A transfer switch is locked at off by a hasp that pulls 7 mm forward through its face, takes a 6 mm padlock shackle and can come out only while both decks are open; 500 a year. Depths count from the face, heights from the axes of two 58 mm drive discs at depths 55 and 159, whose rear edges, when open, show notches 8 mm wide and 4.5 deep; the face's slot is 5.5 wide and spans heights 29.6 to 46.4, guide blocks 12 long and 6 high start at depths 98 and 202 at height 0, and a return spring, 5 mm across and 21 long, stands on a stop at depth 95, height 18. A microswitch button at depth 27 must be held up at height 40.5 when the hasp is in and be free to drop to 39.3 when it is out, and 200 N on the 170 mm handle puts about 0.7 kN on one notch.

One flat part can do the locking, the guiding and the switching, so I cut it by laser from 4.76 mm S355 plate.

Two teeth, 6.4 mm wide, stand 2.7 mm behind the discs. Pulled out, they enter the notches by 4.3 mm. If either deck is shut, its rim stops the tooth after 2.7 mm, and the padlock hole stays mostly behind the face.

The hole is 6.5 mm across and lies just behind the face when the hasp is in, and just in front of it when out. The padlock then keeps the hasp from going back. The nose stands 4.5 mm proud for a finger, and 4.75 mm of steel surrounds the hole.

A tooth pressed at its tip sees 0.7 kN x 5 mm / 32.5 mm³ = 108 MPa, well under the steel's 355.

Slots 19 mm long on the 12 mm blocks limit the travel to 7 mm. A dip 2 mm deep in the top edge comes under the microswitch at the end of the pull and lets its button go.

CAD program (OpenSCAD, mm):

```openscad
// Padlock hasp. It pulls out only at 0, where a tooth enters each drive disc; a padlock in its nose keeps it there. The dip in its back lets a microswitch go.
// Drawn pushed in. y runs back from midway between the discs' axes, so y = 0 is at depth 107 and the face at y = -107; z = 0 is the height of the axes.

$fn = 96;

PLATE_3_16 = 4.76;
FACE_Y = 32;
COVER_T = 3;
DECK = 104;
MID_Y = FACE_Y + COVER_T + DECK;
FRONT = FACE_Y - MID_Y;
PLATE_FRONT = -94;
PLATE_REAR = 118;
DISC_D = 58;
DISC_NOTCH = [4.5, 8];
HASP_T = PLATE_3_16;
HASP_TRAVEL = 7;
HASP_PROUD = 4.5;
SHACKLE_HOLE = 6.5;
HASP_FOOT = 30;
HASP_BACK = 40.5;
HASP_TOP = 46;
HASP_GUIDE = [12, 6];
HASP_GUIDES = [for (y = [0, DECK]) [y - 3, 0]];
HASP_SPRING_D = 5;
HASP_SPRING_FITTED = 21;
HASP_SPRING_AT = [-12, 18];
HASP_SWITCH_Y = -80;

function unit(v) = v / norm(v);

// The points of an arc of radius r that rounds the corner p between a and b.
function corner(a, p, b, r) =
    let (
        u = unit(a - p),
        v = unit(b - p),
        angle = acos(u * v),
        centre = p + unit(u + v) * r / sin(angle / 2),
        from = p + u * r / tan(angle / 2) - centre,
        start = atan2(from[1], from[0]),
        sweep = sign(u[1] * v[0] - u[0] * v[1]) * (180 - angle),
        steps = ceil($fn * abs(sweep) / 360)
    )
    [for (i = [0 : steps])
        let (t = start + sweep * i / steps)
        centre + r * [cos(t), sin(t)]];

// A closed outline through [a, b] or [a, b, corner radius].
module outline(points) {
    n = len(points);
    xy = [for (p = points) [p[0], p[1]]];
    polygon([for (i = [0 : n - 1])
        each len(points[i]) > 2
            ? corner(xy[(i + n - 1) % n], xy[i], xy[(i + 1) % n], points[i][2])
            : [xy[i]]]);
}

module rects(w, h, places = [[0, 0]]) {
    for (p = places)
        translate(p) square([w, h], center = true);
}

CRANK_AT = [-DECK / 2, 0];

nose = FRONT - HASP_PROUD;
half = DISC_NOTCH[1] / 2 - 0.8;
dip = HASP_SWITCH_Y + 1;
tip = CRANK_AT[0] + DISC_D / 2 - DISC_NOTCH[0] + HASP_TRAVEL + 0.2;
face = tip + DISC_NOTCH[0] + 0.5;

function tooth(y = 0) = [
    [y + face, HASP_FOOT, 3], [y + face, half],
    [y + tip, half, 1], [y + tip, -half, 1],
    [y + face, -half], [y + face, -10, 2]
];

blocks = concat(
    tooth(), [[21, -10, 2], [21, HASP_FOOT, 3]],
    tooth(DECK), [[PLATE_REAR + 0.5, -10, 2], [PLATE_REAR + 0.5, HASP_BACK, 3]]
);
back = [
    [dip + 14, HASP_BACK], [dip + 10, HASP_BACK - 2],
    [dip + 4, HASP_BACK - 2], [dip, HASP_BACK],
    [PLATE_FRONT - 1, HASP_BACK, 1], [PLATE_FRONT - 1, HASP_TOP, 2]
];

// Drawn in y, z and extruded along x.
rotate([90, 0, 90])
    linear_extrude(HASP_T)
        difference() {
            outline(concat([[nose, HASP_FOOT, 2]], blocks, back, [[nose, HASP_TOP, 5]]));
            translate([FRONT + HASP_TRAVEL / 2, (HASP_FOOT + HASP_TOP) / 2])
                circle(d = SHACKLE_HOLE);
            translate([HASP_TRAVEL / 2, 0])
                rects(HASP_GUIDE[0] + HASP_TRAVEL, HASP_GUIDE[1] + 0.3, HASP_GUIDES);
            rects(2 * HASP_SPRING_FITTED, HASP_SPRING_D + 0.6, [HASP_SPRING_AT]);
        }
```
